The gearbox above our water bath needs a wall round its front and both sides. It joins a top sheet and, at the rear, a flat strip that will be cut to suit, and the three become one lift-off hood.

Datum: middle of the hood's front face, lower edge z 0. The top sheet is 570 mm wide and 289 mm deep, with 35 mm radii at the front corners; its underside is at z 59. The wall's outside should be flush with it.

Inside, a gearbox plate lies at z 2 to 8. Its edge is 4 mm in from the hood's outline all round, and the hood must drop over it without scraping. Posts under the top carry anyone who leans on it, so the wall sees only handling. Steam touches the lower edge, and people see this piece first. Sixty a year.

With the outline set by the top sheet, what remains is how to get round the corners. A single strip, bent twice, leaves no seam at the front where people look; three strips would put two welds there.

It is laser-cut from 2 mm 5052 aluminium, which bends and welds well, doesn't rust over steam, and keeps the hood light to lift. The two corners are rolled to 35 mm outside, because that radius is far beyond a normal brake tool. Flat, the strip is about 1,115 mm long and 59 mm high.

The 2 mm wall leaves 2 mm of air to the gearbox plate and hides its edge, as it hangs 2 mm lower. Both ends run square to the rear, where the strip fits between them. After welding, the seams are dressed flush and the hood is powder coated. The laser leaves the lower edge sharp, and hands lift the hood by it: both its corners are therefore broken by 0.3 mm before coating, which also helps the powder cover them against the steam.

CAD program (CadQuery, mm):

```python
"""Hood skirt. The brief's datum lies at (0, 56, 0) here: the front face is at y = 56, and y runs to the rear."""

import cadquery as cq

HOOD_W = 570
HOOD_FRONT = 56
HOOD_REAR = 345
HOOD_R = 35
HOOD_T = 2
HOOD_H = 61
EDGE_BREAK = 0.3  # chamfer on the lower edge, by which hands lift the hood

x = HOOD_W / 2
skirt = (
    cq.Workplane("XY")
    .moveTo(-x, HOOD_REAR)
    .lineTo(-x, HOOD_FRONT + HOOD_R)
    .tangentArcPoint((-x + HOOD_R, HOOD_FRONT), relative=False)
    .lineTo(x - HOOD_R, HOOD_FRONT)
    .tangentArcPoint((x, HOOD_FRONT + HOOD_R), relative=False)
    .lineTo(x, HOOD_REAR)
    .lineTo(x - HOOD_T, HOOD_REAR)
    .lineTo(x - HOOD_T, HOOD_FRONT + HOOD_R)
    .tangentArcPoint((x - HOOD_R, HOOD_FRONT + HOOD_T), relative=False)
    .lineTo(-x + HOOD_R, HOOD_FRONT + HOOD_T)
    .tangentArcPoint((-x + HOOD_T, HOOD_FRONT + HOOD_R), relative=False)
    .lineTo(-x + HOOD_T, HOOD_REAR)
    .close()
    .extrude(HOOD_H - HOOD_T)
    .faces("<Z")
    .edges()
    .chamfer(EDGE_BREAK)
)

result = skirt
```
